Two dust filters hang in a welded sheet box, 770 × 640 mm outside, and this part closes its top and carries them. The cartridges are 324 mm across; their centres lie 187 mm either side of the box's middle and 50 mm behind it. Each rests on a soft sealing ring, 330 mm inside and 358 mm outside, and a fan above it is held by four M6 screws on a 320 mm square about the same centre. Cartridge, shaker and fan weigh about 15 kg a side. Once the box is closed, only its top can be reached. The yearly need is 200, for dusty outdoor work.

Everything hangs from this plate and every screw goes in from above, so the plate itself must hold the threads. S235 of 6 mm gives an M6 screw one diameter of thread, with no nuts inside the dusty box. It is cut flat by laser, then drilled and tapped.

The two 328 mm openings leave 2 mm round each cartridge. Between them stays a web of 46 mm, enough for both sealing rings. Taken alone over 640 mm and carrying half of the 30 kg, that web sees about 11.8 Nm / 276 mm³ = 43 MPa. The plate measures 778 × 648 mm, so it stands 4 mm past the box all round and leaves a ledge for the weld to the thin walls.

CAD program (CadQuery, mm):

```python
"""Filter lid. The box's middle lies at x = 0, y = 2150; y runs rearward, and z = 0 is the plate's underside."""

import cadquery as cq

SIDES = (1, -1)  # the left opening with its screw holes, then the right
FILTER_HALF = 385
FILTER_Y = (1830, 2470)
FILTER_X = 187
FILTER_D = 324
FILTER_MID = 2200
FILTER_LID_T = 6
FAN_BOLTS = [(x, y) for x in (-160, 160) for y in (-160, 160)]


result = (
    cq.Workplane("XY", origin=(0, sum(FILTER_Y) / 2, 0))
    .rect(2 * (FILTER_HALF + 4), FILTER_Y[1] - FILTER_Y[0] + 8)
    .extrude(FILTER_LID_T)
    .edges("|Z")
    .fillet(6)
)

openings = (
    cq.Workplane("XY")
    .pushPoints([(s * FILTER_X, FILTER_MID) for s in SIDES])
    .circle((FILTER_D + 4) / 2)
    .extrude(FILTER_LID_T)
)
screw_holes = (
    cq.Workplane("XY")
    .pushPoints([(s * FILTER_X + x, FILTER_MID + y) for s in SIDES for x, y in FAN_BOLTS])
    .circle(6 / 2)
    .extrude(FILTER_LID_T)
)

result = result.cut(openings).cut(screw_holes)
```
